The elbow of a robot arm turns the drive's motion into the swing of the forearm. Datum: the joint's axis and the plane of the part's mouth, square to it. Into the mouth goes a flange 108.84 mm across and 12 deep, with eight radial M4 threads 6 mm in and a 4 mm pin standing out 3, at the same depth and midway between two threads, on the side where the forearm tube leaves. The joint's barrel is 120 mm across, and 1.5 mm rubber bands must lie flush over those screws.

The forearm tube leaves square to the axis, its centre line 60 mm behind the mouth and its end 95 mm from the axis. It is 84 mm outside and 77 in the bore, with eight radial M4 countersunk screws 6.5 mm from its end and a slot for a 4 mm pin, midway between two screws on the side away from the mouth. Peak torque is 157 N m. Four cables of up to 2.7 mm pass inside. 60 a year.

A hollow bend that shrinks from 120 mm round to 84 mm round is a job for sand casting with one core. I pour it in A356 and machine only the two ends and their holes.

At the mouth the core leaves 8.5 mm of wall, which is bored to 109 for the flange. Outside, the first 12 mm are turned down to 117, so the bands lie flush over eight countersunk screws. A slot open to the mouth takes the clocking pin.

The other end is a spigot, 76.84 mm across and 14 long, with eight tapped M4 holes and a hole for the tube's pin. It is the weakest section: with a 65 mm bore, 157 N m makes about 7 MPa before the holes are counted. Strength is therefore ample. The 4.5 mm wall between the ends is there to fill well in sand and to keep the bend stiff. In the crook of the bend it thins to about 3.5 mm, a short strip between thicker walls, and turning the seat for the bands leaves about 3 mm at its foot. Even 3 mm all round, 57 mm from the axis, would bear 157 N m with under 3 MPa of shear. The open middle gives the cables an easy curve.

The part in build123d (millimetres):

```python
"""Elbow. Z is the joint's axis, and the mouth looks up at z = 60; the forearm tube's centre line is X, at z = 0."""

from dataclasses import dataclass
from functools import cache
from build123d import *

UPPER_OFFSET, FORE_OFFSET = 178, 54  # how far the centre lines of the upper arm and the forearm lie beside the upright axis of the arm's base
CLEAR = {2: 2.4, 2.5: 2.9, 3: 3.4, 4: 4.5, 5: 5.5, 6: 6.6, 8: 9, 10: 11}  # ISO 273 clearance holes
SUNK = 2.24  # ISO 10642 head, in diameters
LEAD = 0.5  # lead-in chamfer
SLIP = 0.16
FLOAT = 0.02
CUT, ADD, KEEP = Mode.SUBTRACT, Mode.ADD, Mode.INTERSECT
UP = (Align.CENTER, Align.CENTER, Align.MIN)


def spokes_of(d, count, z, start=0):
    """Places round a cylinder about Z, looking outward."""
    return [Rot(0, 0, start + 360 * k / count) * Pos(d / 2, 0, z) * Rot(0, 90, 0) for k in range(count)]


def raised(places, by):
    return [p * Pos(0, 0, by) for p in places]


def turned(outline, mode=ADD, at=Location()):
    """Revolves an outline of (radius, z) about Z."""
    section = Face(Wire.make_polygon([(r, 0, z) for r, z in outline]))
    add(at * Solid.revolve(section, 360, Axis.Z), mode=mode)


def disc(d, z0, z1, mode=ADD, at=(Location(),)):
    with Locations(*raised(at, min(z0, z1))):
        Cylinder(d / 2, abs(z1 - z0), align=UP, mode=mode)


def ring(outer, inner, z0, z1, mode=ADD, at=Location()):
    turned([(inner / 2, z0), (outer / 2, z0), (outer / 2, z1), (inner / 2, z1)], mode, at)


def block(x0, x1, y0, y1, z0, z1, r=0, mode=ADD):
    """A box between limits, its upright edges rounded by r."""
    with BuildSketch(Plane.XY.offset(min(z0, z1)), mode=Mode.PRIVATE) as plan:
        with Locations(((x0 + x1) / 2, (y0 + y1) / 2)):
            RectangleRounded(abs(x1 - x0), abs(y1 - y0), r) if r else Rectangle(abs(x1 - x0), abs(y1 - y0))
    extrude(plan.sketch, amount=abs(z1 - z0), mode=mode)


def holes(places, d, depth):
    """Plain or tapped holes, down from each place."""
    disc(d, -depth, 0, CUT, places)


def sunk_holes(places, m, depth):
    """Clearance holes with a countersink for ISO 10642."""
    top, r = SUNK * m / 2, CLEAR[m] / 2
    with BuildPart(mode=Mode.PRIVATE) as cutter:
        turned([(0, 0.3), (top + 0.3, 0.3), (r, r - top), (r, -depth), (0, -depth)])
    with Locations(*places):
        add(cutter.part, mode=CUT)


def key_place(d, z):
    """On a spigot about Z, looking outward."""
    return spokes_of(d, 1, z)[0]


def key_slot_depth(pin, depth):
    return depth + pin / 2 + 0.5


def key_slot(at, r, pin, depth):
    """Open at the mouth of a socket, which lies on z = 0 and looks up."""
    with Locations(at * Pos(r, 0, -key_slot_depth(pin, depth))):
        Box(16, pin + FLOAT, depth + pin, align=UP, mode=CUT)


@dataclass(frozen=True)
class Size:
    """One size of joint. Outward of the reducer z runs from the housing's nose; behind it, back from the reducer's rear face."""
    name: str
    od: float  # housing
    wall: float
    gear: int  # strain wave reducer: frame size, ratio, rated and peak N m, degrees a second, grams of case, output and input
    ratio: int
    rated: int
    peak: int
    speed: int
    gear_grams: tuple
    flange: float  # its flange: diameter, thickness, bolt circle, screw, count, screw length
    flange_t: float
    pcd: float
    m: int
    bolts: int
    bolt: int
    body: float  # its body behind the seat, and the seat below the output face
    depth: float
    skirt: float
    out: float  # its output: diameter, bolt circle, count
    out_pcd: float
    out_bolts: int
    bore: float  # its hollow input shaft
    stub: float
    stator: float  # frameless motor: diameter, stack, end winding, air gap diameter, rotor bore, N m
    stack: float
    winding: float
    gap: float
    rotor: float
    torque: float
    wound: tuple  # its winding: amperes and rpm at that torque
    motor_grams: tuple  # stator and rotor
    bearing: tuple  # rear bearing: bore, outside
    clip: tuple  # DIN 471: shaft, thickness, groove
    wave: tuple  # wave washer: outside, bore, sheet, working height, the bearing that it is sold for, newtons, how many are nested
    case: float  # motor case: diameter, circle, size and length of its tie screws
    tie_pcd: float
    tie_m: int
    tie: int
    channel: float  # for the motor's leads, in the case's wall
    set_screw: tuple  # in the rotor shaft: size, length
    tube: tuple  # wire tube: outside, bore, and the bore and outside of its bearing
    board: tuple  # drive board: diameter, screw circle, middle hole
    cap: tuple  # cap: height, top diameter, screw, its length, its seat above the seam
    rim: float  # wall under the cap
    lip: tuple  # socket of the next link: depth, bore, screw, count, its length
    band: tuple  # rubber band: width, thickness

    seat = property(lambda s: s.skirt + s.depth)  # the reducer's rear face behind the nose
    stack_from = property(lambda s: 2 + s.winding)
    stack_to = property(lambda s: s.stack_from + s.stack)
    star_z = property(lambda s: s.stack_to + s.winding + 1)
    lead_z = property(lambda s: s.star_z - 3)
    washer_z = property(lambda s: s.star_z - s.wave[3] - (s.wave[6] - 1) * s.wave[2])
    clip_z = property(lambda s: s.star_z + STAR_T)
    case_len = property(lambda s: s.clip_z + CLIP_ROOM)
    plate_z = property(lambda s: s.case_len + BEARING_W)
    tube_end = property(lambda s: s.plate_z + 2 * RING_W + 2)
    pin_r = property(lambda s: s.stator / 2 - 3.5)
    ring_d = property(lambda s: s.bearing[0] + 7)
    pilot = property(lambda s: s.stator - 3)
    web = property(lambda s: s.m + 1.5)  # of the output flange
    socket_screw_z = property(lambda s: SEAM_GAP + s.lip[0] / 2)
    channel_r = property(lambda s: (s.stator + s.case) / 4)
    collar = property(lambda s: s.stub + 12)  # of the wire tube
    middle = property(lambda s: s.collar + 1)  # the hole round that collar


CLIP_ROOM = 4.4
SEAM_GAP = 1
STAR_T = 2
BEARING_W = 7
RING_W = 3
MEDIUM = Size("Medium", 120, 4, 25, 100, 67, 157, 180, (1350, 420, 150), 111, 9, 102, 4, 12, 16, 90, 27.5, 21, 76, 57, 12, 22, 30,
              70, 18, 5, 51, 40, 1.25, (14, 4100), (275, 112), (30, 42), (32, 1.5, 30.3), (39.6, 33.2, 0.5, 1.9, 6203, 70, 4), 88, 80, 3, 50, 6, (3, 6), (19, 14, 17, 23), (94, 80, 20), (24, 110, 3, 16, 8), 8.5, (12, 109, 4, 8, 12), (9, 1.5))
PRINT = 30
SPIGOT = 14
TUBE_SCREW_Z = 6.5
TUBE_KEY = 4  # the pin that clocks a tube


@dataclass(frozen=True)
class TubeEnd:
    od: float
    bore: float
    screws: int


@dataclass(frozen=True)
class Housing:
    """A T-shaped joint housing: the joint's axis is Z, with the nose at +Z, and the branch leaves along X."""
    size: Size
    nose: float
    top: float  # to the top of the cap
    reach: float  # to the socket's mouth, or the tube's end
    port: object  # a joint's Size (socket) or a TubeEnd (spigot)
    waist: float  # the branch's diameter, carried on to the axis
    blend: float
    crease: tuple = ()  # where its plane crosses the axis, and its slant

    seam = property(lambda h: h.top - h.size.cap[0])
    socket = property(lambda h: isinstance(h.port, Size))
    end = property(lambda h: h.reach if h.socket else h.reach + SPIGOT)


UPPER_HIGH = TubeEnd(113, 104, 8)
FORE_END = TubeEnd(84, 77, 8)
UPPER_HEAD = Housing(MEDIUM, 63, 84, 73, UPPER_HIGH, 110, 12, (9, 36))
ALONG_X = Rot(0, 90, 0)


def socket_screws(s):
    """Round a socket whose mouth lies on z = 0 and looks up."""
    return spokes_of(s.od - 2 * s.band[1], s.lip[3], -s.lip[0] / 2, 180 / s.lip[3])


def tube_screws(end, d=None):
    """Round a tube whose end lies on z = 0 and which runs up."""
    return spokes_of(d or end.od, end.screws, TUBE_SCREW_Z, 180 / end.screws)


def tube_key(end):
    return key_place(end.bore - SLIP, TUBE_SCREW_Z)


def cut_socket(s, at):
    depth, bore, m = s.lip[:3]
    ring(s.od + 16, s.od - 2 * s.band[1], -depth, 10, CUT, at)
    turned([(0, 10), (bore / 2 + LEAD, 10), (bore / 2 + LEAD, 0), (bore / 2, -LEAD), (bore / 2, -depth), (0, -depth)], CUT, at)
    sunk_holes([at * p for p in socket_screws(s)], m, 5)
    key_slot(at, bore / 2, m, depth / 2)


def cut_spigot(end, at):
    r = (end.bore - SLIP) / 2
    turned([(r, 0), (end.od / 2 + 10, 0), (end.od / 2 + 10, SPIGOT + 10), (r - LEAD, SPIGOT + 10), (r - LEAD, SPIGOT), (r, SPIGOT - LEAD)], CUT, at)
    holes([at * p for p in tube_screws(end, end.bore)], 4, 9)
    holes([at * tube_key(end)], TUBE_KEY, 9)


ELBOW_REACH = 95
ELBOW_MOUTH = UPPER_OFFSET - UPPER_HEAD.nose - SEAM_GAP - FORE_OFFSET
ELBOW_SPIGOT = Pos(ELBOW_REACH, 0, 0) * ALONG_X
ELBOW_ROWS = (((-60, 66), (60, 66), 120), ((-60, 56), (60, 56), 120), ((-59, 42), (61, 49), 119), ((-52, 18), (63, 45.5), 114), ((-36, -6), (66, 43.5), 106), ((-10, -26), (70, 42.6), 97),
              ((22, -37), (75, 42.2), 90), ((54, -41), (82, 42), 86), ((84, -42), (92, 42), 84), ((104, -42), (104, 42), 84), ((116, -42), (116, 42), 84))
ELBOW_WALLS = (8.5, 8.5, 7, 5, 4.5, 4.5, 4.5, 5.5, 8, 9.5, 9.5)


@cache
def elbow_body(inside=False):
    sections, middles = [], []
    for k, ((outer, inner, width), wall) in enumerate(zip(ELBOW_ROWS, ELBOW_WALLS)):
        a, b = Vector(outer[0], 0, outer[1]), Vector(inner[0], 0, inner[1])
        plane = Plane((a + b) / 2, x_dir=b - a, z_dir=(b - a).cross(Vector(0, -1, 0))).offset(inside * {0: -PRINT, len(ELBOW_ROWS) - 1: PRINT}.get(k, 0) / 2)
        sections.append(Wire([Edge.make_ellipse((b - a).length / 2 - wall * inside + 0.001, width / 2 - wall * inside, plane)]))
        middles.append(plane.origin)
    return Solid.sweep_multi(sections, Edge.make_spline(middles, [(0, 0, -1), (1, 0, 0)]))


with BuildPart() as elbow:
    add(elbow_body())
    add(elbow_body(True), mode=CUT)
    block(-100, ELBOW_REACH + SPIGOT, -100, 100, -100, ELBOW_MOUTH, mode=KEEP)
    cut_socket(MEDIUM, Pos(0, 0, ELBOW_MOUTH))
    cut_spigot(FORE_END, ELBOW_SPIGOT)

result = elbow.part
```
